Two antennas at the tail of a racing quadcopter need one holder. Datum: the axis of the tail standoff, at the top of the floor plate; x forward, y left.

The standoff is 5 mm across and runs up to the deck at 21 mm. At its foot is a nut flange, 5.5 mm across and 1 mm high. The transmitter's flat back face is 6.95 mm ahead, 35 mm wide and 11.3 mm high.

The video antenna has a 3.8 mm stalk on 1.2 mm coax; it should leave at the left and rise rearwards at 47 degrees. The receiver's antenna is an upright T: a moulded body 3.6 mm across and 16 mm high, with a 3 mm stem pointing forward at mid-height. It belongs at the right, at least 15 mm behind the standoff.

Both must change without cutting off their plugs. The holder gets hit in crashes, must not swing round, and should need no screws. Soft plastics can't be printed here. 400 a year.

TPU gives way in a crash and springs open for the antennas. It has to be moulded, so spaces between sleeve, socket and shelf are filled where they would trap the tool.

A 9 mm sleeve slips over the standoff. Only its upper 8 mm grips, with a 4.9 mm bore; lower down it is looser, and its 6 mm mouth clears the nut flange. A heel, 10 mm high, stands 0.2 mm from the transmitter's back and keeps the holder from turning.

The video antenna's socket is 12 mm deep, bored 3.4 mm for the 3.8 mm stalk. A 2.7 mm slit along its left side, with a lead-in, lets stalk and coax snap in sideways with the plug still on. The socket runs into the sleeve's side, and the space between them is solid to 5 mm behind the standoff's axis.

On the right a shelf 2.4 mm thick reaches back to a clip 17 mm behind the standoff. It is bored 3.2 mm, opens to the right by 2.5 mm and holds the lower half of the T. The stem rests on its top.

The part in CadQuery (millimetres):

```python
"""Antenna holder. About the tail standoff, from the top of the floor plate up: a slit socket for the video antenna on the left, a clip for the dipole on the right."""

import math
import cadquery as cq

PLATE_T = 2.5
ARM_T = 6
TAIL_X = -64
BUTTON_H = 1.65  # the craft stands on its ISO 7380 M3 heads
PRESS_FLANGE_T = 1
STANDOFF_D = 5
STANDOFF_L = 20
Z_BOTTOM = BUTTON_H
Z_ARM = Z_BOTTOM + PLATE_T
Z_MID = Z_ARM + ARM_T
Z_BAY = Z_MID + PLATE_T
Z_STANDOFF = Z_BAY + PRESS_FLANGE_T
Z_DECK = Z_STANDOFF + STANDOFF_L
SQUEEZE = 0.2
VTX_X = -43.3
VTX_L = 27.5
ANTENNA_AT, ANTENNA_ANGLE = (-71.6, 6, 29.3), 47  # mouth of the holder; rise toward the tail
STALK_D = 3.8
SLEEVE_D, SLEEVE_SQUEEZE, SLEEVE_GRIP_L = 9, 0.05, 8  # it grips the standoff by its upper end only
SOCKET_D, SOCKET_L, SOCKET_FLOOR, SLIT_W, WEB_T = 6.8, 12, 1.2, 2.7, 2.2  # stalk and coax snap in from the side through the slit
HEEL_H, HEEL_PLAY = 10, 0.2  # the heel stands against the transmitter, and keeps the holder from turning
DIPOLE_AT = (-81, -6.5, 30.5)
TEE_D = 3.6
STEM_D = 3
CLIP_D, CLIP_H, CLIP_MOUTH, SHELF_Z, SHELF_T = 7, 6.5, 2.5, 24.5, 2.4

ANTENNA_WAY = cq.Vector(-math.cos(math.radians(ANTENNA_ANGLE)), 0, math.sin(math.radians(ANTENNA_ANGLE)))
SOCKET = cq.Plane(cq.Vector(*ANTENNA_AT) - cq.Vector(TAIL_X, 0, Z_BAY), xDir=(0, 1, 0), normal=ANTENNA_WAY)
CLIP = cq.Vector(*DIPOLE_AT) - cq.Vector(TAIL_X, 0, Z_BAY + STEM_D / 2)  # the middle of the clip's top, on which the dipole's stem rests
CLIP_PLANE = cq.Plane(CLIP, xDir=(0, -1, 0), normal=(0, 0, 1))
SLEEVE_L, SLEEVE_BORE, SOCKET_BORE = Z_DECK - Z_BAY, STANDOFF_D - 2 * SLEEVE_SQUEEZE, STALK_D - 2 * SQUEEZE
SLEEVE_CORE = [(0, 0), (3, 0), (3, PRESS_FLANGE_T + 0.2), (2.75, PRESS_FLANGE_T + 0.6), (2.6, SLEEVE_L - SLEEVE_GRIP_L - 1), (SLEEVE_BORE / 2, SLEEVE_L - SLEEVE_GRIP_L),
               (SLEEVE_BORE / 2, SLEEVE_L), (0, SLEEVE_L)]  # its mouth clears the press nut
FILL_X, SHELF_X, WEB_FOOT_X = -5, -10.3, -2.7  # the holder is solid across as far back as the first two, so that it leaves the mould
SHUT_OFF = math.tan(math.radians(4))  # the lean of the steps in its mould's parting, which the shelf's edge follows


def clip_mouth(plane, width, outside, depth):
    """A slit from the axis toward +x, with a lead-in."""
    half = [(outside / 2, width / 2 + 1), (outside / 2 - 1.3, width / 2), (0, width / 2)]
    points = half + [(x, -y) for x, y in reversed(half)]
    return cq.Workplane(plane).polyline(points).close().extrude(-depth)


length, r, heel = SOCKET_L + SOCKET_FLOOR, SLEEVE_D / 2, VTX_X - VTX_L / 2 - HEEL_PLAY - TAIL_X
mouth, foot, across = SOCKET.origin, SOCKET.origin - ANTENNA_WAY * length, SOCKET.yDir * (SOCKET_D / 2 - 0.2)
web = [(mouth.x + 1, mouth.z - 2), (WEB_FOOT_X, mouth.z - 11), (WEB_FOOT_X, 0), (-1, 0), (-1, foot.z + 1)]
shelf = (
    cq.Workplane("XY", origin=(0, 0, SHELF_Z - Z_BAY))
    .polyline([(-2, mouth.y), (-2, -r + 0.6), (SHELF_X, CLIP.y - 1), (CLIP.x, CLIP.y - 1), (CLIP.x, CLIP.y + CLIP_D / 2 - 0.3), (SHELF_X - SHUT_OFF * (mouth.y - 2), 2),
               (SHELF_X, mouth.y)])
    .close()
    .extrude(SHELF_T)
    .edges("|Z")
    .edges(cq.selectors.NearestToPointSelector((SHELF_X, CLIP.y - 1, SHELF_Z - Z_BAY + SHELF_T / 2)))
    .fillet(3)
)

# between socket and sleeve
filling = (
    cq.Workplane("XZ")
    .polyline([(p.x, p.z) for p in (mouth + across, foot + across, foot - across, mouth - across)])
    .close()
    .extrude(-mouth.y)
    .union(cq.Workplane("XZ").polyline(web).close().extrude(-mouth.y))
    .intersect(cq.Workplane("XY").box(SLEEVE_L, mouth.y, SLEEVE_L, centered=False).translate((FILL_X, 0, 0)))
)

holder = (
    cq.Workplane("XY")
    .circle(r)
    .extrude(SLEEVE_L)
    .union(
        cq.Workplane("XY")
        .box(heel, 2 * (r - 0.2), HEEL_H, centered=(False, True, False))
        .edges("|Z and >X")
        .fillet(1)
    )
    .union(cq.Workplane(SOCKET).circle(SOCKET_D / 2).extrude(-length))
    .union(cq.Workplane("XZ", origin=(0, mouth.y, 0)).polyline(web).close().extrude(WEB_T))
    .union(filling)
    .union(shelf)
    .union(cq.Workplane(CLIP_PLANE).circle(CLIP_D / 2).extrude(-CLIP_H))
    .cut(cq.Workplane(CLIP_PLANE).circle(TEE_D / 2 - SQUEEZE).extrude(-CLIP_H))
    .cut(clip_mouth(CLIP_PLANE, CLIP_MOUTH, CLIP_D, CLIP_H))
    .cut(cq.Workplane("XZ").polyline(SLEEVE_CORE).close().revolve())
    .cut(cq.Workplane(SOCKET).circle(SOCKET_BORE / 2).extrude(-SOCKET_L))
    .cut(cq.Workplane(SOCKET).circle(SLIT_W / 2).extrude(-length))
    .cut(clip_mouth(SOCKET, SLIT_W, SOCKET_D, length))
)

result = holder
```
